A robot's turntable sits in the bore of a thin ball bearing. If someone lifts the body, the turntable must take the bearing with it, or the drive below is pulled. Your part ties the two together from underneath.

Zero is the bearing's lower face, up is positive. The inner ring has a bore of 85 with 1.1 corners and ends at radius 48.7; the outer ring must stay free. The turntable's spigot has an inner radius of 40.4 near its lower end. Inside it are six bosses at radius 38.2, 21.5° to either side of 0, 120 and 240°, piloted for 2.5 mm screws. They end 0.2 above zero. A fixed tray of radius 34 passes through the middle during assembly. Below there is 5 mm of free height.

The pull is that of the foot with the bearing's outer ring, 0.35 kg, and of the inner ring, 0.125 kg. 10,000 a year.

The pull is only 4.7 N, so a flat ring in PC-ABS, 2 thick, is enough. Its outer radius of 45 covers 2.5 of the inner ring and stays well clear of the outer one. The inner radius of 34.8 lets the tray pass with 0.8 to spare.

Six plain holes take the screws. Since the bosses stop 0.2 short of the bearing's face, the screws bend the ring up slightly and it bears on the bearing first; that keeps the joint free of play even when the moulded heights vary a little. Three keys, 2.5 high, rise into the spigot between the pairs of bosses. They hold the ring central within about 0.4 toward a key and 0.7 between two while the screws are started; the screws, with 0.15 of play in their holes, then centre it more closely. The ring parts at its upper face, with the keys on one side and the plate on the other.

CAD program (CadQuery, mm):

```python
"""Bearing retainer. It draws the inner ring up against the turntable's shoulders, so that lifting or tipping the body doesn't load the servo."""

import math
import cadquery as cq

DRAFT = 1
CLEAR = 2.8
BEARING_BORE = 85
RING_T = 2
TRAY_R = 34
TABLE_R = 45
PAIRS = (0, 120, 240)


def slope(angle):
    return math.tan(math.radians(angle))


def turned(x, y, angle):
    a = math.radians(angle)
    return x * math.cos(a) - y * math.sin(a), x * math.sin(a) + y * math.cos(a)


CARRIER_SCREWS = [turned(35.5, s * 14, a) for a in PAIRS for s in (1, -1)]

grow = RING_T * slope(DRAFT)
bore_r = TRAY_R + 0.8
ring = (
    cq.Workplane("XZ")
    .polyline([(bore_r + grow, -RING_T), (TABLE_R, -RING_T), (TABLE_R + grow, 0), (bore_r, 0)])
    .close()
    .revolve(360, (0, 0, 0), (0, 1, 0))
    .copyWorkplane(cq.Workplane("XY"))
    .pushPoints(CARRIER_SCREWS)
    .hole(CLEAR)
)

# keys that centre it in the spigot
key_l, key_w, key_h = 1.5, 6, 2.5
key_grow = 2 * key_h * slope(DRAFT)
key = (
    cq.Workplane("XY", origin=(BEARING_BORE / 2 - 3.4, 0, 0))
    .rect(key_l + key_grow, key_w + key_grow)
    .workplane(offset=key_h)
    .rect(key_l, key_w)
    .loft(ruled=True)
)
for a in PAIRS:
    ring = ring.union(key.rotate((0, 0, 0), (0, 0, 1), a + 60))

result = ring
```
